- Carries a roller that presses on the back of a toothed belt inside a robot arm's link, and shifts it up to 2.5 mm either way. Each belt has two, which set its tension and trim the arm's line.
- It is set and locked from outside, with the arm assembled and the lid on.
- Levels in mm from the belt's middle:
  - +8.5: face of a fixed boss, 17 across, with a central M4 thread.
  - −8 to +8: two ball bearings 12 × 28 × 8, inner rings 17.1 outside.
  - −15.0: outside of the lid, whose 12.6 hole is centred on the thread.
- The belt pulls 419 N at peak and bends 30° round the roller: 2 × 419 × sin 15° = 217 N.
- Clean room air.
- Four a robot, 1,200 a year.

An M4 screw runs through the journal 2.5 off its centre, so turning the piece about the screw moves the roller. The 12 mm journal keeps 6 − 2.5 − 2.25 = 1.25 of wall at its thinnest.

Neck and hexagon are centred on the screw instead. They stay in place while the journal swings, so the 12 mm neck needs only 0.3 of air in the lid's hole. The hexagon, 10 across flats, stands 2.5 outside. The screw's head lies just behind it, in the neck: a spanner holds the setting while a key locks it. The lock has to resist 217 × 2.5 = 540 N mm.

The journal is 0.5 longer than the bearings, so the screw clamps it to the boss and does not squeeze them. A land 16.8 across touches only the inner ring.

The hexagon's wall is 1.2 at the flats, a reason for stainless steel over aluminium. The piece is turned; the off-centre features are milled.

The model, in CadQuery:

```python
"""Wide idler eccentric."""

import math
import cadquery as cq

CLEAR = {2.5: 2.9, 3: 3.4, 4: 4.5, 5: 5.5, 6: 6.6}
COUNTERBORE = {2.5: 5, 3: 6.5, 4: 7.6, 5: 10, 6: 11}
THIN_SHEET = 1.52
RACE_GRIP = 0.01
FINE_EDGE = 0.3
BALL_BEARINGS = {684: (4, 5.6, 9, 4), 6000: (10, 15.1, 26, 8), 6001: (12, 17.1, 28, 8), 6800: (10, 12.9, 19, 5), 6801: (12, 14.9, 21, 5), 6802: (15, 17.9, 24, 5)}  # bore, inner ring, outside, width
FLOOR_THICK = 3
FIRST_BELT_Z = 10.5

# the screw's seat and the lid's outside count from the belt's middle
bearing, width, throw, land, screw, seat = 6001, 16, 2.5, 16.8, 4, -10.5
lid = -FIRST_BELT_Z - FLOOR_THICK - THIN_SHEET
IDLER_GAP = 0.5
head_d, head_thick, neck, flats, out = 18, 2.5, 12, 10, 2.5

low, high = -width / 2, width / 2
under = lid - out
head_under = low - head_thick

# Neck and hexagon stand round the screw, and so stay in place as the idler swings
eccentric = (
    cq.Workplane("XY", origin=(throw, 0, under))
    .polygon(6, flats / math.cos(math.radians(30)))
    .extrude(lid - under)
    .union(cq.Workplane("XY", origin=(throw, 0, lid)).circle(neck / 2).extrude(head_under - lid))
    .union(cq.Workplane("XY", origin=(0, 0, head_under)).circle(head_d / 2).extrude(low - IDLER_GAP - head_under))
    .union(cq.Workplane("XY", origin=(0, 0, low - IDLER_GAP)).circle(land / 2).extrude(IDLER_GAP))
    .union(
        cq.Workplane("XY", origin=(0, 0, low))
        .circle((BALL_BEARINGS[bearing][0] + RACE_GRIP) / 2)
        .extrude(high + IDLER_GAP - low)
        .faces(">Z")
        .edges()
        .chamfer(FINE_EDGE)
    )
)

eccentric = (
    eccentric.faces("<Z")
    .workplane(origin=(throw, 0, under))
    .cboreHole(CLEAR[screw], COUNTERBORE[screw], seat - under)
)

result = eccentric
```
